A small unmanned aircraft needs a cross frame in its tapering rear body, to hold the shells in shape and carry the ends of three equipment decks. Heights here are from the aircraft's base line, and widths from its centre line. Inside the shells the space runs from 151 to 303 high and is 137 mm wide at height 253. The decks are 3 mm thick, with undersides at 186, 212 and 245. The lower two each end in two tabs 16 mm wide, centred 22 mm either side. The top one lifts out: it is screwed to a 3 mm ledge, which has its underside at 242 and the same two tabs. An air duct 36 mm wide passes along the belly, its top at 168. Two 4 mm motor leads pass 44 mm to the right, at 226 and 238; thinner leads pass near the middle at 233 and 268, and cooling air must flow aft. The decks carry about 0.35 kg, shared with other frames, at a 14 g landing. 300 are needed a year.

The three decks bring about 0.35 × 14 × 9.81 = 48 N, and other frames share it, so 3 mm plywood is ample. It is laser-cut, which gives the curved outline and every slot in one pass without tooling. The outline follows the narrower face of the tapering body and leaves 0.1 mm for glue.

The lower two decks and the ledge have two slots each, with 0.15 mm of play, so the tabs locate them while the glue sets. The belly notch is open below, 40 mm wide and about 1 mm higher than the duct, so the duct can be fitted from underneath. An 18 mm hole takes both motor leads, and its twin on the left leaves the frame symmetrical. Two rounded windows, 56 × 17 and 44 × 11 mm, pass the thin leads and the cooling air. They lie clear of the deck slots, so wood remains round every tab.

CAD program (CadQuery, mm):

```python
"""Radio frame."""

import math
import cadquery as cq

SKIN = 1.2
BOND = 0.1
PLY = 3
TAB, TAB_PLAY = 16, 0.15
THRUST_Z, NOSE_Y, TAIL_Y, TAIL_D = 235, -595, 817, 75
BODY_ROWS = [  # y, top, bottom, half width, height of the chine, how faceted, how much keel
    (NOSE_Y, 237, 233, 2, THRUST_Z, 0, 0), (-582, 249, 216, 17, 237, 0, 0), (-552, 266, 186, 41, 243, 0.15, 0),
    (-510, 283, 155, 65, 250, 0.45, 0), (-458, 298, 129, 85, 256, 0.75, 0.1), (-390, 309, 109, 98, 260, 0.95, 0.5),
    (-310, 316, 97, 106, 262, 1, 0.9), (-240, 318, 94, 108.5, 262, 1, 1), (160, 318, 94, 108.5, 262, 1, 1),
    (260, 317, 99, 104, 262, 1, 0.7), (360, 314, 114, 93, 262, 1, 0.2), (470, 308, 141, 77, 260, 0.95, 0),
    (590, 294, 172, 55, 253, 0.7, 0), (715, 283, 190, 44, 243, 0.3, 0),
    (TAIL_Y, THRUST_Z + TAIL_D / 2, THRUST_Z - TAIL_D / 2, TAIL_D / 2, THRUST_Z, 0, 0)]
KEELED = [(0, 1), (0.55, 0.96), (1, 0), (0.73, -0.875), (0.45, -0.895), (0.22, -0.993), (0, -1)]
PLAIN = [(0, 1), (0.55, 0.96), (1, 0), (0.75, -0.93), (0.45, -0.975), (0.22, -0.993), (0, -1)]
ROUND_ARCS = [2, 60, 106, 140, 162, 178]  # where the corners' arcs meet on a round section, degrees from the crown
CREASES = [(0.15, 0.13), (0.16, 0.09), (0.17, 0.6), (0.33, 0.35), (0.42, 0.5)]  # share of each flank that a crease's blend takes
RADIO_FRAME_Y = 500
RADIO_DECK_Z = 186
PILOT_DECK_Z = 245
TAIL_DECK_Z = 212
DECK_TAB_X = 22
LOOM_D = 18
LOOM_WAYS = {RADIO_FRAME_Y: (44, 232)}
INLET_Y, INLET_HALF, INLET_DEPTH = (415, 630), (4, 19), 13
DUCT_H = 13
DUCT_Z = 135


def mix(a, b, t):
    return a + (b - a) * t


def smooth(rows, at):
    """The row at a place, on curves that pass through the given rows and never overshoot them."""
    def rate(i):
        return [(v - u) / (rows[i + 1][0] - rows[i][0]) for u, v in zip(rows[i], rows[i + 1])]

    def slope(i):
        return [2 * p * q / (p + q) if p * q > 0 else 0 for p, q in zip(rate(max(i - 1, 0)), rate(min(i, len(rows) - 2)))]

    k = max(0, min(len(rows) - 2, sum(r[0] <= at for r in rows) - 1))
    h = rows[k + 1][0] - rows[k][0]
    t = (at - rows[k][0]) / h
    return [(1 + 2 * t) * (1 - t) ** 2 * a + t * (1 - t) ** 2 * h * p + t * t * (3 - 2 * t) * b + t * t * (t - 1) * h * q
            for a, b, p, q in zip(rows[k], rows[k + 1], slope(k), slope(k + 1))][1:]


def turn(point, degrees):
    c, s = math.cos(math.radians(degrees)), math.sin(math.radians(degrees))
    return point[0] * c - point[1] * s, point[0] * s + point[1] * c


def frame_plane():
    return cq.Workplane("XZ", origin=(0, PLY, 0))


def window(u0, u1, v0, v1, radius):
    return (
        frame_plane()
        .center((u0 + u1) / 2, (v0 + v1) / 2)
        .rect(u1 - u0, v1 - v0)
        .extrude(PLY)
        .edges("|Y")
        .fillet(radius)
    )


def body_corners(y, inset):
    """Corners of the left half section, each with the shares of its two flanks that its blend takes."""
    top, bottom, half, chine, facet, keel = smooth(BODY_ROWS, y)
    steep = [inset * math.hypot(1, b - a) for a, b in zip(smooth(BODY_ROWS, y - 0.5), smooth(BODY_ROWS, y + 0.5))]
    top, bottom, half = top - steep[0], bottom + steep[1], half - steep[2]
    spans = [math.radians(b - a) / 2 for a, b in zip(ROUND_ARCS, ROUND_ARCS[1:])]
    circle = [(0, 1), *(turn((0, 1 / math.cos(s)), -a - math.degrees(s)) for a, s in zip(ROUND_ARCS, spans)), (0, -1)]
    reach = [math.radians(ROUND_ARCS[0]), *map(math.tan, spans), math.radians(ROUND_ARCS[0])]
    points = []
    for r, p, k in zip(circle, PLAIN, KEELED):
        u, v = (mix(r[i], mix(p[i], k[i], keel), facet) for i in (0, 1))
        points.append(cq.Vector(u * half, chine + v * (top - chine if v > 0 else chine - bottom)))
    blends = [[mix(0.94 * reach[i] / (reach[i] + reach[i + step]), share, facet) for step, share in zip((-1, 1), crease)] for i, crease in enumerate(CREASES, 1)]
    return points, blends


def ramp_z(y):
    """Where the inlet's ramp would be at y, if it began at the outer skin."""
    (y0, y1), z0, z1 = INLET_Y, *(smooth(BODY_ROWS, v)[1] for v in INLET_Y)
    return mix(z0, z1 + INLET_DEPTH, (y - y0) / (y1 - y0))


def duct_z(y):
    """The underside of the air duct, which lies on the inlet's ramp."""
    return max(ramp_z(y) + 1.8 + BOND, DUCT_Z)


def bulkhead(y):
    """A frame's plate with the outline of the body's inner section."""
    narrow = min((y, y + PLY), key=lambda v: smooth(BODY_ROWS, v)[2])
    points, blends = body_corners(narrow, SKIN + BOND)
    outline = frame_plane().moveTo(points[0].x, points[0].y)
    for i, (back, on) in enumerate(blends, 1):
        a, b = mix(points[i], points[i - 1], back), mix(points[i], points[i + 1], on)
        outline = outline.lineTo(a.x, a.y).bezier([a, mix(a, points[i], 0.63), mix(b, points[i], 0.63), b])
    half = outline.lineTo(points[-1].x, points[-1].y).close().extrude(PLY)
    return half.mirror("YZ", union=True)


def inlet_notch(y):
    return window(-INLET_HALF[1] - 1, INLET_HALF[1] + 1, 100, duct_z(y + PLY) + DUCT_H + 1, 1)


loom_x, loom_z = LOOM_WAYS[RADIO_FRAME_Y]
loom_holes = (
    frame_plane()
    .pushPoints([(s * loom_x, loom_z) for s in (1, -1)])
    .circle(LOOM_D / 2)
    .extrude(PLY)
)
deck_slots = (
    frame_plane()
    .pushPoints([(s * DECK_TAB_X, z + PLY / 2) for z in (RADIO_DECK_Z, PILOT_DECK_Z - PLY, TAIL_DECK_Z) for s in (1, -1)])
    .rect(TAB + TAB_PLAY, PLY + TAB_PLAY)
    .extrude(PLY)
)

result = (
    bulkhead(RADIO_FRAME_Y)
    .cut(loom_holes)
    .cut(deck_slots)
    .cut(inlet_notch(RADIO_FRAME_Y))
    .cut(window(-28, 28, 220, 237, 8))
    .cut(window(-22, 22, 263, 274, 5))
)
```
